- Job: joins a servo motor to a planetary gear case and houses the gear input.
- Datum: the motor's mounting face; distances run along the shaft toward the gears.
- Motor at 0: 60 mm square, pilot 50 h7 x 3, four 4.5 mm holes on a 70 mm circle, O-ring of 1 mm cord round the pilot.
- Clamp collar turning at 6 to 17, sweeping 33.2 mm diameter. Its M4 bolt is tightened from above, 10.5 mm off centre, at 11.5. A rubber plug with a 9.6 mm stem and a 12.5 mm head then closes the key's hole.
- Input bearing 35 x 10 at 24 to 34; shaft seal 30 x 7 at 35.5 to 42.5.
- Gear case at 59: 78 mm square, four M5 threads on a 90 mm circle, O-ring of 1.5 mm cord. A 66 mm ring gear, fixed in the case, reaches back to 45.
- The M5 screws go in from the motor side.
- Torque 1.26 N m peak; IP65; 20,000 a year.

The part is a stepped tube with two square flanges, and at 20,000 a year die-cast A380 gives that shape with little machining. The bores, faces and threads are cut afterwards.

The motor flange is 8 mm thick, for M4 threads. Behind it the body narrows to a 44 mm neck, leaving 3.2 to 3.5 mm of wall round the clamp room, whose bore narrows to 37 mm. The flange's corners are cut off 39.7 mm from the axis, so an M5 head on its 45 mm radius passes them.

A shoulder on one side and a circlip on the other hold the bearing. The ring gear's bore stops at 44.8, 0.2 mm short of the ring, so the seam closes first. Both O-rings lie inside their screw circles, so the screw holes need no seals.

A pad on top carries the 9 mm hole for the hex key, which the plug's 9.6 mm stem seals. Cored pockets in drum and corners keep the walls even. A shallow slot in the motor face lets a screwdriver part the joint.

The model, in CadQuery:

```python
"""Adapter."""

import math
import cadquery as cq

SLIP = 0.02  # how much wider the bores for the motor's pilot and the ring gear are than these
LEAD = 0.5  # lead-in chamfers
BREAK = 0.3  # lead-in chamfers of small pieces
CLEAR = {2: 2.4, 2.5: 2.9, 3: 3.4, 4: 4.5, 5: 5.5, 6: 6.6}
CAST_DRAFT = 1.0
CORE_DRAFT = 2.0
CAST_FILLET = 0.6
INPUT_BEARING = (17, 35, 10)
INPUT_BORE_CLIP = (35, 37, 1.5)
CLIP_PLAY = 0.1
INPUT_SEAL = (17, 30, 7)
SPIGOT_GROOVE = (0.8, 1.4)
CASE_GLAND = (1.2, 2.0)
MOTOR_SQUARE = 60
FLANGE_CORNERS = 79.6
MOTOR_PILOT_D, PILOT_H, MOTOR_PCD = 50, 3, 70
HALF = MOTOR_SQUARE / 2
RING_D = 66
RING_AT = 45
RING_LIP_BORE = 60
RING_STOP = RING_AT - 0.2  # the adapter's shoulder stands clear of the ring, so that the seam closes
CASE_SQUARE, CASE_R, CASE_PCD = 78, 5, 90
ADAPTER_FLANGE_T, DRUM_D, DRUM_AT, CASE_AT, SEAM = 8, 60, 30, 41.5, 59
NECK_D = 44
FACE_SLOPE = 0.7  # the draft of the cast faces beside the neck
SPOT_FACE_D, SPOT_FACE_AT = 10, 42
CLAMP_X, CLAMP_AT, ACCESS_D = 10.5, 11.5, 9
PAD, PAD_END, RIB_TOP = (-6.3, 18.3), 18.3, 28.5
PRY_SLOT, PRY_SLOT_X = (7.5, 1.5, 0.8), 15.5  # in the top edge of the motor face: length, depth, width
RIB_POCKET, RIB_POCKET_END = (6.4, 19.9, 24.3), 28.5  # width, floor and roof
CLAMP_ROOM_D, INPUT_BEARING_AT, INPUT_SHOULDER = 37, 24, (28, 1.5)
DRUM_POCKET, DRUM_POCKET_AT, GEAR_ROOM_AT = (41, 53), 33, 42.5
CORNER_POCKET = [(35.6, 15, 1.5), (35.6, 26, 1.5), (26.5, 26, 1.5)]
INPUT_BEARING_END = INPUT_BEARING_AT + INPUT_BEARING[2]
INPUT_SEAL_AT = INPUT_BEARING_END + INPUT_SHOULDER[1]
CLAMP_SEAT = 5


def polar(radius, angle):
    return radius * math.cos(math.radians(angle)), radius * math.sin(math.radians(angle))


def quarter_turns(corners, turns=range(4)):
    """The corners again after each of these quarter turns about the axis."""
    return [(*((x, y), (-y, x), (-x, -y), (y, -x))[k], *rest) for k in turns for x, y, *rest in corners]


def outline(workplane, corners):
    """A closed wire on the workplane through corners (x, y, radius)."""
    points = [cq.Vector(*c[:2]) for c in corners]
    arcs = []
    for before, here, after, corner in zip(points[-1:] + points, points, points[1:] + points[:1], corners):
        radius = corner[2] if len(corner) > 2 else 0
        back, on = (before - here).normalized(), (after - here).normalized()
        half = back.getAngle(on) / 2
        run = radius / math.tan(half)
        crown = here + (back + on).normalized() * (radius / math.sin(half) - radius) if radius else None
        arcs.append((here + back * run, crown, here + on * run))
    wire = workplane.moveTo(arcs[-1][2].x, arcs[-1][2].y)
    for start, crown, end in arcs:
        wire = wire.lineTo(start.x, start.y)
        if crown is not None:
            wire = wire.threePointArc((crown.x, crown.y), (end.x, end.y))
    return wire.close()


def chamfered(profile):
    """A turned profile (diameter, z, chamfer) as points (diameter, z); its two ends lie on faces."""
    points = []
    for k, (d, z, *chamfer) in enumerate(profile):
        if not chamfer:
            points.append((d, z))
            continue
        for d2, z2, *_ in (profile[k - 1], profile[(k + 1) % len(profile)]):
            share = chamfer[0] / math.hypot((d2 - d) / 2, z2 - z)
            points.append((d + (d2 - d) * share, z + (z2 - z) * share))
    return points


def turned(profile):
    """The solid that a closed turned profile encloses."""
    points = [(d / 2, z) for d, z in chamfered(profile)]
    return cq.Workplane("XZ").polyline(points).close().revolve(360, (0, 0, 0), (0, 1, 0))


def drafted(height, angle):
    """What a diameter loses over that height."""
    return 2 * height * math.tan(math.radians(angle))


def level(z):
    return cq.Workplane("XY", origin=(0, 0, z))


def cored(z, corners, depth, taper):
    """A cast pocket from a level up (or down, if depth is negative), with a rounded floor."""
    core = outline(level(z), corners).extrude(depth, taper=taper)
    return core.faces(">Z" if depth > 0 else "<Z").edges().fillet(CAST_FILLET)


def rectangle(width, height, radius, x=0, y=0):
    return [(x + i * width / 2, y + j * height / 2, radius) for i, j in ((1, -1), (1, 1), (-1, 1), (-1, -1))]


FLANGE_FLAT = math.sqrt((FLANGE_CORNERS / 2) ** 2 - HALF**2)
FLANGE_OUTLINE = quarter_turns([(HALF, FLANGE_FLAT, 3), (FLANGE_FLAT, HALF, 3)])
CASE_OUTLINE = rectangle(CASE_SQUARE, CASE_SQUARE, CASE_R)
MOTOR_SCREWS = quarter_turns([polar(MOTOR_PCD / 2, 45)])
CASE_SCREWS = quarter_turns([polar(CASE_PCD / 2, 45)])
CORNER_POCKETS = [quarter_turns(side, [k])
                  for side in (CORNER_POCKET, [(y, x, r) for x, y, r in CORNER_POCKET[::-1]]) for k in range(4)]
RECESS_D, RECESS_DEPTH = MOTOR_PILOT_D + SLIP, PILOT_H + 0.5  # G7
MOTOR_GLAND_D = MOTOR_PILOT_D + 2 * SPIGOT_GROOVE[1]  # a face seal round the motor's pilot, inside all screw holes
ADAPTER_CLIP_GROOVE = (INPUT_BORE_CLIP[1], INPUT_BEARING_AT - INPUT_BORE_CLIP[2] - CLIP_PLAY, INPUT_BORE_CLIP[2] + CLIP_PLAY)
CLAMP_ROOM_END = ADAPTER_CLIP_GROOVE[1] - 2.4
ADAPTER_MOTOR_SIDE = [(MOTOR_SQUARE, 0), (MOTOR_GLAND_D, 0, 0.1), (MOTOR_GLAND_D, SPIGOT_GROOVE[0]), (RECESS_D, SPIGOT_GROOVE[0], BREAK),
                      (RECESS_D, RECESS_DEPTH), (CLAMP_ROOM_D + 1, RECESS_DEPTH),
                      (CLAMP_ROOM_D, CLAMP_ROOM_END), (INPUT_BEARING[1], CLAMP_ROOM_END, LEAD), (INPUT_BEARING[1], INPUT_BEARING_END),
                      (INPUT_SHOULDER[0], INPUT_BEARING_END), (INPUT_SHOULDER[0], INPUT_SEAL_AT)]
GLAND_D = RING_D + 2 * CASE_GLAND[1]  # a face seal in the seam, outside the ring gear
ADAPTER_GEAR_SIDE = [(CASE_SQUARE, SEAM), (GLAND_D, SEAM, 0.1), (GLAND_D, SEAM - CASE_GLAND[0]),
                     (RING_D + SLIP, SEAM - CASE_GLAND[0], BREAK), (RING_D + SLIP, RING_STOP), (RING_LIP_BORE - 3, RING_STOP),
                     (DRUM_POCKET[1] - 1, GEAR_ROOM_AT), (INPUT_SEAL[1], GEAR_ROOM_AT, LEAD), (INPUT_SEAL[1], INPUT_SEAL_AT)]


def adapter_body():
    """Motor flange, neck, drum and gear case with the cast pockets, before the bores and holes."""
    corner = CASE_SQUARE * math.sqrt(2)
    adapter = outline(level(ADAPTER_FLANGE_T), FLANGE_OUTLINE).extrude(-ADAPTER_FLANGE_T, taper=CORE_DRAFT)
    adapter = adapter.union(outline(level(CASE_AT), CASE_OUTLINE).extrude(SEAM - CASE_AT, taper=CAST_DRAFT))
    for corners, start, end, foot, rim in (
        (FLANGE_OUTLINE, ADAPTER_FLANGE_T, ADAPTER_FLANGE_T + FACE_SLOPE, NECK_D, FLANGE_CORNERS + 1),
        (CASE_OUTLINE, CASE_AT, CASE_AT - FACE_SLOPE, DRUM_D, corner),
    ):
        slope = turned([(0, start), (rim, start), (foot, end), (0, end)])
        adapter = adapter.union(outline(level(start), corners).extrude(2 * (end - start)).intersect(slope))
    neck = [(0, 1), (NECK_D / 2 + 1.5, 1), (NECK_D / 2 + 1.5, ADAPTER_FLANGE_T + FACE_SLOPE / 2),
            (NECK_D / 2, ADAPTER_FLANGE_T + 2, 1.5), (NECK_D / 2, DRUM_AT - FACE_SLOPE, 1.5), (DRUM_D / 2, DRUM_AT, 1),
            (DRUM_D / 2, CASE_AT - 1.5, 1), (DRUM_D / 2 + 1.5, CASE_AT), (0, CASE_AT)]
    adapter = adapter.union(outline(cq.Workplane("XZ"), neck).revolve(360, (0, 0, 0), (0, 1, 0)))
    # the pad for the plug, and a rib from it to the drum
    pad = [(PAD[0], 4), (PAD[1], 4), (PAD[1], PAD_END, 3), (PAD[0], PAD_END, 1)]
    rib = [(PAD[0] + 0.5, 6), (-PAD[0] - 0.5, 6), (-PAD[0] - 0.5, DRUM_AT + 1), (PAD[0] + 0.5, DRUM_AT + 1)]
    for corners, top in ((pad, HALF - 0.15), (rib, RIB_TOP)):
        adapter = adapter.union(
            outline(cq.Workplane("XZ", origin=(0, top, 0)), corners).extrude(top - 10, taper=-CAST_DRAFT))
    pry_slot = rectangle(PRY_SLOT[0], 2 * PRY_SLOT[1], LEAD, PRY_SLOT_X, HALF)
    adapter = adapter.cut(outline(level(0), pry_slot).extrude(PRY_SLOT[2], taper=5 * CORE_DRAFT))
    width, floor, roof = RIB_POCKET
    for low, end in ((CLAMP_ROOM_D / 2 - 3, CLAMP_ROOM_END - 1), (floor, RIB_POCKET_END)):
        pocket = rectangle(width, roof - low, 1.8, 0, (roof + low) / 2)
        adapter = adapter.cut(cored(RECESS_DEPTH - 1, pocket, end - RECESS_DEPTH + 1, CORE_DRAFT))
    lean = drafted(GEAR_ROOM_AT - DRUM_POCKET_AT, 2 * CORE_DRAFT)
    adapter = adapter.cut(turned([(DRUM_POCKET[0] - lean, GEAR_ROOM_AT + 2), (DRUM_POCKET[0], DRUM_POCKET_AT, 1),
                                  (DRUM_POCKET[1], DRUM_POCKET_AT, 1), (DRUM_POCKET[1] + lean, GEAR_ROOM_AT + 2)]))
    for pocket in CORNER_POCKETS:
        adapter = adapter.cut(cored(SEAM, pocket, RING_AT - SEAM, CORE_DRAFT))
    return adapter


d, start, width = ADAPTER_CLIP_GROOVE
bore = chamfered([*ADAPTER_MOTOR_SIDE, *ADAPTER_GEAR_SIDE[::-1]])[1:-1]
access = cq.Workplane("XZ", origin=(CLAMP_X, HALF, CLAMP_AT)).circle(ACCESS_D / 2).extrude(HALF - CLAMP_SEAT)

result = (
    adapter_body()
    .cut(turned([(0, 0), *bore, (0, SEAM)]))
    .cut(level(start).circle(d / 2).extrude(width))
    .cut(level(0).pushPoints(MOTOR_SCREWS).circle(4 / 2).extrude(2 * ADAPTER_FLANGE_T))
    .cut(level(CASE_AT - 1).pushPoints(CASE_SCREWS).circle(SPOT_FACE_D / 2).extrude(SPOT_FACE_AT - CASE_AT + 1))
    .cut(level(CASE_AT - 1).pushPoints(CASE_SCREWS).circle(CLEAR[5] / 2).extrude(SEAM - DRUM_AT))
    .cut(access)
)
```
